- Lower half of a sprung clip that holds a small torch on clothing.
- Datum: pivot axis; x toward the mouth, z toward the upper jaw, mm.
- Pivot: a 2 mm pin, fixed in the upper jaw's lugs, which stand at y 7.1 to 10 on both sides.
- Spring: a coil round the pin, 9.9 long and 6.2 across. Its 1.3 mm wire leg lies along the tail at y 4.3, ending at x −12. It gives 165 N mm shut, 280 N mm open.
- Upper teeth: six, meeting this jaw on a zigzag from x 38.8, pitch 3.2, between z −2.1 and 0.2. Cloth must enter easily and resist pulling out.
- Hem room: down to z −3.2, from x 15 to 32.
- A PC-ABS magnet cup, 23 wide, sits under the tail from x −10.8 to 6, its rim 0.5 above z −6.2.
- Thumb: 19 N at x −15.
- 50,000 a year; 1 m falls.

The thumb's 19 N at 15 mm bends the jaw with about 280 N mm. A plate 3 mm thick and 26 mm wide, less a 0.5 mm recess that locates the magnet cup, sees 6 x 280/(26 x 2.5²) = 10 MPa, which suits a moulding. I choose PC-ABS, the cup's own material, so that the two can be welded.

Two lugs at y 5.2 to 6.9 fit inside the upper jaw's, with 0.2 mm between them, and leave room for the coil. Their bore is 2.2 mm, free on the pin, and one side core forms both. A low slotted bar keeps the spring's leg in place.

Each tooth is steep toward the pivot and shallow toward the mouth, so cloth slides in and catches on its way out. Solid teeth would be a thick lump that sinks as it cools, so two pockets core them to three rails, 3 to 4 mm wide. Nothing stands on the inner face between the lugs and the teeth, which leaves the hem its room.

The model, in CadQuery:

```python
"""Lower jaw."""

from math import asin, degrees, hypot
import cadquery as cq

PLAY = 0.2
EDGE_R = 0.5
FINE_R = 0.4
DRAFT = 1
RIB_DRAFT = 0.5
STUB = (3, 0.6)  # length and depth of a pocket for a neighbour's gate stub
WIDE = 40  # more than any piece is wide
JAW_IN = 3.2
JAW_T = 3
JAW_ANGLE = 5
JAW_OUT = JAW_IN + JAW_T
LOWER = [(-18, 12.3, 1.5), (-14, 13.6, 6), (8, 13.1, 10), (13.5, 10.9, 10), (58.8, 8.8, 2.8)]
TEETH, TOOTH_X, TOOTH_PITCH, TOOTH_LEAN, ROOT_Z, CREST_Z = 6, 38.8, 3.2, 0.3, -2.1, 0.2
RAIL_W, RAIL_L = 3, 17.7  # the lower teeth are cored to three rails
LUG_BASE, LUG_PEAK, LUG_R = (-9.8, 11.2), 3.25, 2.2
INNER_LUG = (5.2, 6.9)
PIN_D = 2
BAR_X, BAR_L, BAR_W, BAR_H, BAR_R = -9.4, 2.2, 14.8, 1.2, 0.8  # a low bar behind the lugs; a spring leg lies in its slot
PADS, PAD_DEPTH = [(-12.3, 10, 6), (19.5, 6.9, 5.5)], 0.15  # ejector pads: x, y, diameter
COIL_R = 2.45
COIL_WIRE = 1.3
COIL_PITCH = 1.33
COILS = 6
LEG_L = 12
BLOCK = [(-10.8, 11.5, 2), (-0.5, 11.5, 1.5), (6, 5, 1.5)]
BLOCK_SUNK = 0.5
LEG_SPLAY = degrees(asin((JAW_IN - COIL_WIRE / 2 - COIL_R) / LEG_L))
WRAP = 360 * COILS + 180 - JAW_ANGLE - 2 * LEG_SPLAY
COIL_L = COIL_PITCH * WRAP / 360


def plan(rows):
    """A symmetric outline from its rows."""
    points = [(x, -y) for x, y, _ in rows] + [(x, y) for x, y, _ in rows[::-1]]
    outline = cq.Wire.makePolygon(points, close=True)
    for x, y, radius in rows:
        corners = [v for v in outline.Vertices() if hypot(v.X - x, abs(v.Y) - y) < 1e-4]
        outline = outline.fillet2D(radius, corners)
    return cq.Workplane("XY").add(outline).toPending()


def drafted(sketch, root, tip, draft=DRAFT):
    """The sketch extruded from height root to height tip, narrowing on its way."""
    prism = sketch.extrude(abs(tip - root), taper=draft)
    if tip < root:
        prism = prism.mirror("XY")
    return prism.translate((0, 0, root))


def pad(x, y, length, width, root, tip, draft=RIB_DRAFT):
    """A drafted rib or pocket about (x, y)."""
    outline = cq.Workplane("XY").rect(length, width)
    return drafted(outline, root, tip, draft).translate((x, y, 0))


def zigzag():
    """The line on which the teeth meet, in the lower jaw: root and crest of each."""
    return [point for k in range(TEETH) for point in ((TOOTH_X + k * TOOTH_PITCH, ROOT_Z), (TOOTH_X + k * TOOTH_PITCH + TOOTH_LEAN, CREST_Z))]


def lugs(span, bar_width):
    """A jaw's two pivot lugs and the slotted bar behind them, standing on z = -JAW_IN."""
    left, right = [
        pad(0, side * sum(span) / 2, WIDE, span[1] - span[0], -JAW_IN, JAW_IN)
        for side in (-1, 1)
    ]
    base = [(LUG_BASE[0], -JAW_IN), (LUG_BASE[1], -JAW_IN)]
    gable = cq.Sketch().polygon([*base, (0, LUG_PEAK), base[0]]).vertices(">Y").fillet(LUG_R)
    bar = plan([(BAR_X + end * BAR_L / 2, bar_width / 2, BAR_R) for end in (-1, 1)])
    return (
        left.union(right)
        .intersect(cq.Workplane("XZ").placeSketch(gable).extrude(WIDE, both=True))
        .union(drafted(bar, -JAW_IN, BAR_H - JAW_IN, RIB_DRAFT))
        .cut(pad(BAR_X, COIL_L / 2, LEG_L, COIL_WIRE + 2 * PLAY, 0, -JAW_IN))
    )


teeth = zigzag()
profile = (
    cq.Workplane("XZ")
    .polyline([(-WIDE, -JAW_IN), (-WIDE, -WIDE), (2 * WIDE, -WIDE), (2 * WIDE, CREST_Z), *teeth[::-1], (TOOTH_X - TOOTH_LEAN / 2, -JAW_IN)])
    .close()
    .extrude(WIDE, both=True)
)
jaw = drafted(plan(LOWER), -JAW_OUT, JAW_IN).intersect(profile)

# the rim of the flat, but not the foot of the first tooth
rim = cq.selectors.BoxSelector((-WIDE, -WIDE, -JAW_IN - 0.001), (TOOTH_X - 1, WIDE, -JAW_IN + 0.001))
jaw = jaw.edges(rim).fillet(EDGE_R)

width = LOWER[-1][1] - 1.5 * RAIL_W
for side in (-1, 1):
    jaw = jaw.cut(pad((teeth[0][0] + teeth[-1][0]) / 2, side * (RAIL_W + width) / 2, RAIL_L, width, 1, -JAW_IN, DRAFT))

for x, y, diameter in PADS:
    jaw = jaw.cut(
        cq.Workplane("XY", origin=(0, 0, -JAW_IN))
        .pushPoints([(x, -y), (x, y)])
        .circle(diameter / 2)
        .extrude(PAD_DEPTH, both=True)
    )

jaw = jaw.union(lugs(INNER_LUG, BAR_W))
jaw = jaw.cut(cq.Workplane("XZ").circle((PIN_D + PLAY) / 2).extrude(WIDE, both=True))
jaw = jaw.cut(drafted(plan(BLOCK).offset2D(PLAY / 2, "intersection"), -JAW_OUT, BLOCK_SUNK - JAW_OUT))  # locates the block
jaw = jaw.cut(pad(BLOCK[0][0], 0, 2 * STUB[1], STUB[0], -JAW_OUT, BLOCK_SUNK + FINE_R - JAW_OUT))

result = jaw
```
